This belt pulley drives an actuator's ball screw at a third of the motor's speed; the motor pulley has 14 teeth. Measure z rearward, with the 15 mm HTD 5M belt running from z = 0.5 to 15.5. The motor pulley's flange guards the belt's front edge only.

The screw's journal is 12 in diameter up to z = 5.5, followed by M12 x 1. A shim's face at z = −4 is the front stop. The key, 4 x 4 x 8 with round ends, lies from z = −3.5 to 4.5, its top 7.5 from the axis. A slotted nut, 22 across and 5.4 thick, clamps the pulley, which must be held meanwhile.

In front, a boss face stands at z = −1.5 with a 27 opening. Behind, a fixed 24 mm boss comes to z = 15. The chamber's walls are 38 from the axis.

Torque: 0.87 N m, 1.43 at peak, at 480 rpm. Yearly need: 500.

Three to one on 14 teeth makes 42, with tips at 65.7 mm. The toothed part is 16 wide for a 15 mm belt. The single flange is at the rear, 71 across, which clears the wall by 2.5.

The nut and the fixed boss both need room inside, so the pulley is hollow from behind, 54 wide, down to a 6.5 mm web. The web's face lies 1 mm beyond the journal's end, so the nut always clamps the pulley and never the journal. A 24 mm hub reaches through the front opening to the shim.

At peak the key presses with 1,430 / 6.75 = 210 N on 4 x 1.5 mm of straight flank, 35 MPa, which 6061 carries. Hard anodising protects the teeth from wear.

It is turned, with flange, tips and bore in one chucking; then the teeth are milled. Two 5 mm holes, 44 apart, take a pin spanner.

The part in CadQuery (millimetres):

```python
"""Screw pulley. The teeth run from z = 0 up to the flange. It is hollow at the back, round the lock nut."""

import math
import cadquery as cq

LEAD_IN = 0.5
BELT_PITCH = 5
CORD_RISE = 0.57  # the cords' height over a pulley's tips
MOTOR_TEETH, SCREW_TEETH = 14, 42
TOOTH_GAPS = {MOTOR_TEETH: (3.15, 2, 10, 0.45), SCREW_TEETH: (3.05, 2.05, 2, 0.5)}
PULLEY_W = 16
SCREW_HUB_D, SCREW_HUB_L, SCREW_WEB, SCREW_RIM_BORE = 24, 4, 6.5, 54
SPANNER_HOLE, SPANNER_SPAN = 5, 44  # a pin spanner holds the large pulley while its nut is tightened
SCREW_FLANGE_D = 71
FLANGE_T = 1.5
FLANGE_BEVEL = 0.5
JOURNAL_D = 12
KEY_W = 4
KEYWAY_TO = 7.8


def polar(radius, degrees):
    return radius * math.cos(math.radians(degrees)), radius * math.sin(math.radians(degrees))


def round_piece(points):
    """A round piece, from the (diameter, z) points of its half section."""
    section = cq.Workplane("XZ").polyline([(d / 2, z) for d, z in points]).close()
    return section.revolve(360, (0, 0, 0), (0, 1, 0))


def pitch_radius(teeth):
    return teeth * BELT_PITCH / (2 * math.pi)


def tip_diameter(teeth):
    return 2 * (pitch_radius(teeth) - CORD_RISE)


def toothed_disc(teeth, length):
    """HTD teeth, with a gap on +X."""
    radius = tip_diameter(teeth) / 2
    width, depth, flare, tip_radius = TOOTH_GAPS[teeth]
    root = cq.Vector(*polar(width / 2, 90 + flare)) + cq.Vector(width / 2 - depth, 0)
    mouth = root + cq.Vector(*polar(depth, flare))
    gap = (
        cq.Workplane()
        .moveTo(root.x, root.y)
        .threePointArc((-depth, 0), (root.x, -root.y))
        .lineTo(mouth.x, -mouth.y)
        .lineTo(mouth.x, mouth.y)
        .close()
        .extrude(length)
        .val()
    )
    gaps = cq.Workplane().polarArray(radius, 0, 360, teeth).eachpoint(lambda loc: gap.moved(loc))
    return (
        cq.Workplane()
        .circle(radius)
        .extrude(length)
        .cut(gaps)
        .edges("|Z")
        .filter(lambda e: math.hypot(e.Center().x, e.Center().y) > radius - 0.01)
        .fillet(tip_radius)
    )


def tooth_bevel(teeth, end, way):
    """What is turned off the teeth's free end, to lead them into the belt. way: toward the flange."""
    tip, c = tip_diameter(teeth), LEAD_IN
    return round_piece([(tip - 2 * c, end), (tip + 2 * c, end), (tip + 2 * c, end + 2 * way * c)])


SPANNER_HOLES = [(0, side * SPANNER_SPAN / 2) for side in (1, -1)]

top = PULLEY_W + FLANGE_T
flange = [(0, PULLEY_W), (tip_diameter(SCREW_TEETH), PULLEY_W), (SCREW_FLANGE_D, PULLEY_W + FLANGE_BEVEL), (SCREW_FLANGE_D, top), (0, top)]
hub = cq.Workplane().circle(SCREW_HUB_D / 2).extrude(-SCREW_HUB_L)
keyway = cq.Workplane().box(KEYWAY_TO, KEY_W, 2 * PULLEY_W, centered=(False, True, True))

pulley = (
    toothed_disc(SCREW_TEETH, PULLEY_W)
    .cut(tooth_bevel(SCREW_TEETH, 0, 1))
    .union(round_piece(flange))
    .union(hub)
    .faces(">Z")
    .workplane(origin=(0, 0, top))
    .hole(SCREW_RIM_BORE, top - SCREW_WEB)
    .faces("<Z")
    .workplane(origin=(0, 0, -SCREW_HUB_L))
    .hole(JOURNAL_D)
    .pushPoints(SPANNER_HOLES)
    .hole(SPANNER_HOLE)
    .faces("<Z")
    .edges(cq.selectors.RadiusNthSelector(0))
    .chamfer(LEAD_IN)
    .cut(keyway)
)

result = pulley
```
